This closes the front end of a welded sheet-steel control cabinet that stands where people walk and lean; one per machine, 300 a year. Taking the middle of the front face at floor level as zero, the deck is at 165 mm, the roof's sloped sheet comes down to the face at 753 mm and rises rearward at 42°, and the side panels stand 370 mm apart over their outsides and end 29.5 mm behind the face. A separate panel of 296 x 565 mm, centred at 462.5 mm up and welded on from behind, carries a fan with a 148 x 126 mm louvre at 284 mm, a 64 mm square isolator at 595 mm and buttons at 690 mm, 102 mm either side, and all of these have to be reached from outside.

The face has to meet a roof and two sides that stop short of it, and leave the panel's fittings open. I make it from 2 mm DC01, laser cut and bent.

Each side is bent back 45° over 28 mm to reach the side panel. That takes the sharp corner away from people's legs and stiffens the long upright edges. The tops of these bent strips are cut to rise with the 42° slope, so the roof meets them along a line that can be welded.

The window is 276 x 545 mm, which leaves the panel a 10 mm lap all round and frames every fitting. Spot welds in 2 mm sheet need a lap of 16 mm or more, so the panel is held by 2 mm fillets along its edge, 20 mm long and about 100 mm apart, laid from behind before the front joins the roof. A rim of 19 mm remains at each side, 25 mm at the foot and 16 mm at the top. Only the edges of the window and the foot are ground, since hands meet them: the foot isn't welded but stands on the deck, and the cabinet is lifted by it. The other edges stay square for the welds.

CAD program (CadQuery, mm):

```python
"""Front. The front, with a chamfer bent back on each side up to the slope.
Drawn lying flat: x runs across from the middle, y up from the floor, and z outward, with the outside face at z = 2."""

from math import cos, radians, sin, tan
import cadquery as cq

DECK = 15
BEAM_H = 150
DECK_Z = BEAM_H + DECK
SHEET, BEND_R = 2, 2
CAB_FRONT = 835
CAB_W = 370
CAB_TOP = 1005
SLOPE_X = 555
SLOPE = 42
CAB_CHAMFER = 28
PANEL_W = 276
PANEL_Z = (190, 735)


def setback(angle):
    """From the outside corner of a bend to where it begins."""
    return (BEND_R + SHEET) * tan(radians(abs(angle) / 2))


def slope_z(x):
    """The height of the sloped face."""
    return CAB_TOP - (x - SLOPE_X) * tan(radians(SLOPE))


x, top = CAB_W / 2 - CAB_CHAMFER - setback(45), slope_z(CAB_FRONT) - SHEET * cos(radians(SLOPE))
wide, high, rise = CAB_CHAMFER / cos(radians(45)) - setback(45), top - DECK_Z, CAB_CHAMFER * tan(radians(SLOPE)) - 0.3
c, s = cos(radians(45)), sin(radians(45))

# The bend on the right edge, and the leg beyond it
bend = (
    cq.Workplane("YZ", origin=(x, DECK_Z, 0))
    .rect(high, SHEET, centered=False)
    .revolve(45, (0, -BEND_R, 0), (1, -BEND_R, 0))
)
leg_plane = cq.Plane(
    origin=(x + BEND_R * s, DECK_Z, BEND_R * c - BEND_R),
    xDir=(c, 0, -s),
    normal=(s, 0, c),
)
leg = (
    cq.Workplane(leg_plane)
    .polyline([(0, 0), (wide, 0), (wide, high + rise), (0, high)])
    .close()
    .extrude(SHEET)
)
side = bend.union(leg)

# The opening for the panel
opening = (
    cq.Workplane("XY", origin=(0, sum(PANEL_Z) / 2, 0))
    .rect(PANEL_W, PANEL_Z[1] - PANEL_Z[0])
    .extrude(SHEET)
    .edges("|Z")
    .fillet(2)
)

front = (
    cq.Workplane("XY", origin=(0, DECK_Z + high / 2, 0))
    .rect(2 * x, high)
    .extrude(SHEET)
    .union(side)
    .union(side.mirror("YZ"))
    .cut(opening)
)

result = front
```
